- The upper of two air journals that guide the vertical wheel shaft of a wafer grinder, at up to 4,500 rpm.
- Shaft: hardened stainless steel, Ø59.96 mm, to run on an air film 0.02 mm thick a side.
- Housing: stainless steel, bored Ø90 mm right through. Depths are from its top face.
- Air at 5.5 bar enters the bore through a Ø5 hole at 50 mm. A vent lies at 183 mm, and a pilot fills the top 3 mm.
- The lower journal sits in the same bore, its middle 192.5 mm below the air inlet. Both must line up within the film.
- Load: 300 N of grinding force acts up to 136 mm off the axis. If the journals alone resist the tilt, each takes 300 × 136 / 192.5 = 212 N sideways.
- If the air fails, the shaft may touch down while turning.
- Yearly need: 25.

An air film of 0.02 mm leaves no room for a bore that changes size when it is fitted. The bush is therefore Ø89.94 in the Ø90 housing and is bonded, with 0.03 mm of adhesive a side. It cures in line with the lower journal on one ground mandrel.

CuSn12 bronze is the softer partner if the hardened shaft touches down. The bush is turned inside and out in one chucking, and the Ø60 bore is honed.

It is 90 mm long and centred on the air inlet. The 212 N spreads over 60 × 90 mm, a mean of 0.39 bar against a 5.5 bar supply.

A chamber 70 mm long and 2.5 mm deep runs round the outside. The land at each end takes the adhesive that seals it. From the chamber, two rows of eight Ø0.6 jets feed the film, 18 mm from the ends. Ø3.2 holes are drilled first, so the fine drill cuts only about 1.7 mm instead of the 12.5 mm wall.

The model, in FreeCAD:

```python
"""Upper journal. z runs up the shaft's axis from the wheel's grinding face; the housing's top face is at z = 451."""

import FreeCAD as App
import Part
from FreeCAD import Vector
from math import radians, tan

PLAY = 0.06  # a pilot or a bonded journal in its bore
LEAD = 1  # chamfers: a lead-in
SHAFT_D = 60
BUSH_D = 90
JOURNAL_Z = (356, 446)
JET_D = 0.6
JET_L = 2.5
JET_FEED = 3.2
PX = Vector(1, 0, 0)
PZ = Vector(0, 0, 1)


def rod(d, z, way=PZ):
    """A cylinder between the limits z, measured from the origin along way."""
    return Part.makeCylinder(d / 2, z[1] - z[0], way * z[0], way)


def ring(outside, inside, z, edge=0):
    shape = rod(outside, z).cut(rod(inside, z))
    if edge:
        circles = [e for e in shape.Edges if isinstance(e.Curve, Part.Circle)]
        shape = shape.makeChamfer(edge, circles)
    return shape


def blind(d, z, way=PZ, point=118):
    """A drilled passage whose point lies beyond the first of the limits z."""
    tip = d / 2 / tan(radians(point / 2))
    cone = Part.makeCone(0, d / 2, tip, way * (z[0] - tip), way)
    return rod(d, z, way).fuse(cone)


def journal_air(bush_d, shaft_d, z):
    """A chamber round the bush, and two rows of eight jets into the film."""
    chamber = ring(bush_d + 1, bush_d - 5, (z[0] + 10, z[1] - 10))
    feed = blind(JET_FEED, (shaft_d / 2 + JET_L, bush_d / 2), PX)
    jet = feed.fuse(rod(JET_D, (shaft_d / 2 - 1, bush_d / 2), PX)).removeSplitter()
    jets = []
    for row in (z[0] + 18, z[1] - 18):
        for k in range(8):
            turn = App.Rotation(PZ, 22.5 + 45 * k)
            place = App.Placement(Vector(0, 0, row), turn)
            jets.append(jet.transformed(place.toMatrix()))
    return chamber, jets


shaft_d = SHAFT_D
bush_d = BUSH_D
z = JOURNAL_Z

part = ring(bush_d - PLAY, shaft_d, z, LEAD)
chamber, jets = journal_air(bush_d, shaft_d, z)
part = part.cut(chamber)
for jet in jets:
    part = part.cut(jet)

result = part.removeSplitter()
Part.show(result)
```
